An encoder lead leaves its cover here, leaning 25° toward the motor's shaft end. The part must seal it to IP65 and hold it against a 100 N pull. Heights are from the motor's axis, lengths from the cover's rim.

- Cover: a round seat, 14.0 mm at its floor, opening slightly upward. Its axis is upright at 10.4 mm, its floor at height 40.5, its top at 44.5. A 10.8 mm hole leads on inward.
- Hood, screwed down last: its flat underside slopes at 25°, square to the lead, and crosses the lead's axis at height 47.7, length 7.1. It falls away at 30° behind a ridge near 11 mm.
- Lead: 7 mm jacket. A crimped ferrule with a 9.4 mm flange sits on it, inside the cover's end.
- Oil mist, up to about 100 °C. 60,000 a year.

The seat is upright and the lead leans, so no standard bush fits. I mould it in NBR, between two halves and round a stepped pin that forms the leaning bore.

Free, the plug is 14.8 mm across and its bore is 6.5 mm. In the 14 mm seat, on a 7 mm jacket, its wall beside the lead goes from 4.15 to about 3.5 mm, a squeeze of some 15%, which seals inside and out. The bore leans, so the wall isn't even. In front, at the seat's top, it goes from 2.0 to 1.4 mm, nearly 30%. Behind, it lies between the seat and the ferrule's flange and is squeezed only some 8%, so the seal on the seat relies on the hood's pressure there. The foot tapers to 13.4 mm so that it starts easily.

The top follows the hood's front slope but stands 0.8 mm higher. Screwing the hood down therefore presses the rubber sideways onto lead and seat.

From below, a 9.4 mm counterbore takes the ferrule and stops 5.5 mm under the hood. A pull on the lead draws the flange against that rubber and packs it against the hood. The seal tightens, and the jacket doesn't slip through.

CAD program (CadQuery, mm):

```python
"""Encoder grommet. Drawn free: wider than its seat, tighter than the lead, and 0.8 higher than the hood; z runs outward along the lead, from 0 where its axis crosses the hood's underside."""

import math
import cadquery as cq

PLATE = 8
DECK_Y = 41.2
LEAD_IN = 0.5
DRAFT = 1
WALL = 2
OUTLET_W, OUTLET_FRONT, OUTLET_RIDGE, OUTLET_BACK, OUTLET_TOP = 30, -1, 10.3, 21.8, 52.5
OUTLET_SLOPE = 25
OUTLET_FALL = 30
OUTLET_T = 3
OUTLET_LEAD_AT = 7.1
NECK_AT = 10.4
NECK_D = 14
GROMMET_BORE, GROMMET_OVER, GROMMET_GRIP = 6.5, 0.4, 5.5  # beside the lead, its wall is squeezed 15%
FERRULE_FLANGE = 9.4


def tan(angle):
    return math.tan(math.radians(angle))


def polar(radius, angle):
    return radius * math.cos(math.radians(angle)), radius * math.sin(math.radians(angle))


COVER_TOP = DECK_Y - NECK_AT * tan(DRAFT)


def roof(z):
    """Height of the encoder outlet's outside."""
    return OUTLET_TOP - abs(z - OUTLET_RIDGE) * tan(OUTLET_SLOPE if z < OUTLET_RIDGE else OUTLET_FALL)


def slope(z, x=0):
    """The plane under the outlet's sloped face, with its origin z behind the cover's rim."""
    up, forward = polar(1, OUTLET_SLOPE)
    return cq.Plane(origin=(x, roof(z) - OUTLET_T / up, z), xDir=(1, 0, 0), normal=(0, up, -forward))


def gable(drop_front, drop_back):
    """All that lies under the outlet's two slopes, each lowered by so much."""
    ridge = OUTLET_RIDGE + (drop_front - drop_back) / (tan(OUTLET_SLOPE) + tan(OUTLET_FALL))
    front, back = OUTLET_FRONT - 1, OUTLET_BACK + 1
    eaves = roof(front) - drop_front
    return (
        cq.Workplane("YZ")
        .polyline([(0, front), (eaves, front), (eaves + (ridge - front) * tan(OUTLET_SLOPE), ridge), (roof(back) - drop_back, back), (0, back)])
        .close()
        .extrude(OUTLET_W, both=True)
    )


OUTLET_DROP = roof(0) - slope(0).origin.y

plug = (
    cq.Workplane("XY", origin=(0, COVER_TOP - 0.5, NECK_AT))
    .polyline([(0, 0), (NECK_D / 2 - 0.3, 0), (NECK_D / 2 + GROMMET_OVER, 2 * LEAD_IN), (NECK_D / 2 + GROMMET_OVER, 2 * PLATE), (0, 2 * PLATE)])
    .close()
    .revolve(360, (0, 0, 0), (0, 1, 0))
    .intersect(gable(OUTLET_DROP - 0.8, WALL - 0.5))
)

bore = cq.Workplane("XY").circle(GROMMET_BORE / 2).extrude(2 * PLATE, both=True)
# the ferrule's seat: a pull on the lead packs the rubber against the hood
seat = cq.Workplane("XY", origin=(0, 0, -GROMMET_GRIP)).circle(FERRULE_FLANGE / 2).extrude(-PLATE)

grommet = (
    cq.Workplane(obj=plug.val().moved(cq.Location(slope(OUTLET_LEAD_AT)).inverse))
    .cut(bore)
    .cut(seat)
)

result = grommet
```
